Round the trigger of an electronic pipette sits a cover that guides it, stops its outward travel and serves as the handle for turning it about the neck, which takes some 7 N sideways. In mm from the neck's axis and the top of the finger hook below, the cover mounts on a post 12.4 wide and 19.6 high, its outer face at radius 25.3, with 2.2 thread-forming screws from behind at heights 3.3 and 17.3, which reach up to 4.5 beyond that face; between them the case of the trigger's switch stands 1.2 proud of it. The trigger, at height 10.3, is 7 × 8.5 with 3 mm corners, tapers to 6.85 × 8.35 at its face at radius 35.4, has ears 10 × 4 that rest at radius 29, and moves 1.2 inward; the neck has a radius of 20.5, the head overhangs from height 23, the surface is wiped with ethanol, and 20,000 are needed yearly.

Index fingers rest on this part for hours, so it is a smooth hood with rounded edges and no visible screws. Two bosses inside, 4.4 mm across, stand on the post's face and take the screws from behind.

Its front is slightly hollow. At the trigger's middle it lies at a radius of about 33.7 mm, so the trigger stands 1.7 mm proud and still 0.5 mm when fully pressed.

The opening is 7.1 × 8.6 mm at the front and widens inward by 0.5° a side, which leaves the trigger about 0.1 mm all round. Ribs 2 mm wide continue the guide above and below it. On either side a shoulder at radius 29 mm stops the ears.

The back is cut to a radius of 21.5 mm, 1 mm clear of the neck. ABS with 1.5 mm walls is enough for 7 N. The tool opens along the trigger's travel, so opening, bosses and guides need no slides.

The part in build123d (millimetres):

```python
"""Trigger housing. The neck's axis is z, the trigger faces +y, and the top of the finger hook lies at z = 238.9 (HOOK_TOP)."""

from build123d import *

DRAFT = 0.6
PILOT_D = 1.8
BOSS_D = 4.6
DECK = 239.2
HOOK_TOP = DECK - 0.3
POST_FACE = 25.3
TRIGGER_Z = 249.2
TRIGGER_SIZE = (7, 8.5)
TRIGGER_SEAT = 29
TRIGGER_FACE = 35.4
HOUSING_SCREWS = [(0, TRIGGER_Z - 7), (0, TRIGGER_Z + 7)]
SWITCH_H = 1.2
NECK_R = 20.5
BASE = (Align.CENTER, Align.CENTER, Align.MIN)
TOP = (Align.CENTER, Align.CENTER, Align.MAX)


def both_sides(half):
    """A symmetric outline from its right half."""
    return [*half, *[(-x, *rest) for x, *rest in reversed(half) if x]]


def front_plane(y):
    """An upright plane at this y; its normal points to -y, towards the neck."""
    return Plane.XZ.offset(-y)


def housing_body(inset):
    with BuildPart() as body:
        with BuildSketch(Plane.YZ) as side:
            Polygon((15, 235), (37.6 - inset, 235), (33.7 - inset, 248.5), (32.4 - inset, 260.3 - inset), (15, 262.3 - inset), align=None)
            fillet(side.vertices().sort_by(Axis.Y)[-2], 5.5 - inset)
            fillet(side.vertices().sort_by_distance((33.7, 248.5))[0], 30)
        extrude(amount=10, both=True)
        with BuildSketch(Plane.XY.offset(230)):
            Polygon(*both_sides([(9.2 - inset, 14), (7 - inset, 40)]), align=None)
        extrude(amount=40, mode=Mode.INTERSECT)
        fillet([e for e in body.edges() if abs(e.center().X) > 3 and e.center().Y > 16 and e.center().Z > 236], 4.5 - inset)
    return body.part


HOUSING_FOOT = Plane((0, 19, HOOK_TOP + 0.15)).rotated((DRAFT, 0, 0))

with BuildPart() as room:
    add(housing_body(1.5))
    with BuildSketch(front_plane(POST_FACE)), Locations(*HOUSING_SCREWS):
        Circle(BOSS_D / 2 - 0.1)
    extrude(amount=-12, taper=-DRAFT, mode=Mode.SUBTRACT)
    with Locations(front_plane(TRIGGER_SEAT)), Locations((0, TRIGGER_Z)):
        Box(16, 5, 6, align=TOP, mode=Mode.SUBTRACT)
    with BuildSketch(front_plane(POST_FACE + SWITCH_H)), Locations((0, TRIGGER_Z)):  # guides above and below the trigger
        Rectangle(2, 12)
    extrude(amount=-10, taper=-DRAFT, mode=Mode.SUBTRACT)
with BuildPart() as housing:
    add(housing_body(0))
    split(bisect_by=HOUSING_FOOT)
    Cylinder(NECK_R + 1, 270, align=BASE, mode=Mode.SUBTRACT)
    add(room.part, mode=Mode.SUBTRACT)
    with BuildSketch(front_plane(TRIGGER_FACE)), Locations((0, TRIGGER_Z)):
        RectangleRounded(TRIGGER_SIZE[0] + 0.1, TRIGGER_SIZE[1] + 0.1, 3.05)
    extrude(amount=TRIGGER_FACE - POST_FACE - SWITCH_H, taper=-0.5, mode=Mode.SUBTRACT)
    with Locations(front_plane(POST_FACE)), Locations(*HOUSING_SCREWS):
        Hole(PILOT_D / 2, 5.2)

result = housing.part
```
